Each hull of an uncrewed survey boat has a service hatch near the stern, over the motor's electronics. This part keeps rain and spray out between the plastic deck and the flat metal hatch. All positions are from the middle of the opening.

- Deck opening at its mouth: 65.4 × 153.4 mm, corners 13.7 mm.
- Hatch plate: 116 × 196 mm, corners 8 mm.
- Six spacers, 10 mm across and 4 mm high, set the gap. They stand 50 mm to each side, at 84 mm forward, in the middle and 84 mm aft.
- The deck creeps with time, and the gap may grow to 4.8 mm.
- The spacers must not fall into the hull when the hatch comes off.
- Sun, fresh and salt water.
- Needed: 40 a year.

A gap that may open by 0.8 mm calls for a soft, thick seal. I take closed-cell EPDM sponge, 6.4 mm thick. At a 4 mm gap it is squeezed by 37.5%, and at 4.8 mm a quarter of its height is still squeezed. Solid rubber would need far more screw force for the same travel.

The ring follows the hatch outside and the opening's mouth inside. That leaves a band about 25 mm wide along the sides and 21 mm at the ends.

The six holes are cut 9.7 mm for the 10 mm spacers, so the sponge grips them when the hatch is off. At least 12 mm of unbroken sponge lies between any hole and the opening, so water that follows a screw still meets a seal.

The shape is flat and is cut from sheet without a tool.

CAD program (CadQuery, mm):

```python
"""Aft gasket."""

import math
import cadquery as cq


def tan(angle): return math.tan(math.radians(angle))


def across(x, *ys): return [(side * x, y) for y in ys for side in (-1, 1)]


GASKET = 6.4
AFT_OPENING = (62, 150)
OPENING_R = 12
COAMING, COAMING_LEDGE, COAMING_DRAFT = 20, 1, 2  # a lip turned down round each opening stiffens the deck under the gasket
AFT_HATCH = (116, 196)
AFT_SCREW_X = 50
AFT_SCREW_YS = (-84, 0, 84)
AFT_SPACER = 10


AFT_HOLES = across(AFT_SCREW_X, *AFT_SCREW_YS)


def well_mouth(size):
    out = COAMING_LEDGE + COAMING * tan(COAMING_DRAFT)
    return size[0] + 2 * out, size[1] + 2 * out, OPENING_R + out


mouth_width, mouth_length, mouth_r = well_mouth(AFT_OPENING)
mouth = cq.Workplane("XY").rect(mouth_width, mouth_length).extrude(GASKET).edges("|Z").fillet(mouth_r)

gasket = (
    cq.Workplane("XY")
    .rect(*AFT_HATCH)
    .extrude(GASKET)
    .edges("|Z")
    .fillet(8)
    .cut(mouth)
    .faces(">Z")
    .workplane(origin=(0, 0, 0))
    .pushPoints(AFT_HOLES)
    .hole(AFT_SPACER - 0.3)  # they grip the spacers
)

result = gasket
```
